Twelve M10 screws hold a live steel hub to a gearbox flange, and welding current must not reach the screws. Each screw needs something round its shank to keep it off the hub.

The screw passes, from the flange upward, through a 4 mm insulating disc, the hub's 11 mm floor and a 2 mm insulating ring, all with 13.5 mm holes in line. On top lies a steel clamp ring with 11 mm holes, which must press on the insulating ring with the screws' full 20 kN each. Torque is carried elsewhere, so this part sees no shear.

Expect up to 110 °C and some grease. With twelve in each machine we use 1,440 a year.

The sleeve has to separate two metals and carry nothing. Phenolic laminate insulates and stands 110 °C and grease. Turning from rod and parting off suits a plain tube in this number.

The bore is 10.2 mm, to slide over the M10 shank. The outside is 13 mm, to drop into the 13.5 mm holes even if the three pieces are slightly out of line. That leaves a 1.4 mm wall between screw and hub wherever the screw leans.

Length matters most. The stack is 4 + 11 + 2 = 17 mm, and the sleeve is 16.5 mm. If it were longer than the stack, the clamp ring would bear on it, and the screws' force would crush the sleeve and not clamp the joint. The clamp ring's 11 mm holes are smaller than the sleeve, so it can't climb out.

A 0.4 mm chamfer on one end helps it into the holes.

The model, in CadQuery:

```python
"""Insulating sleeve. It stands loose round a screw, and bears none of its force."""

import cadquery as cq

disc_t = 4
hub_floor = 11
sleeve_d = 13
sleeve_bore = 10.2
liner_t = 2

sleeve_l = disc_t + hub_floor + liner_t - 0.5

sleeve = (
    cq.Workplane("XY")
    .circle(sleeve_d / 2)
    .extrude(sleeve_l)
    .faces("<Z")
    .edges()
    .chamfer(0.4)
    .faces(">Z")
    .workplane()
    .hole(sleeve_bore)
)

result = sleeve
```
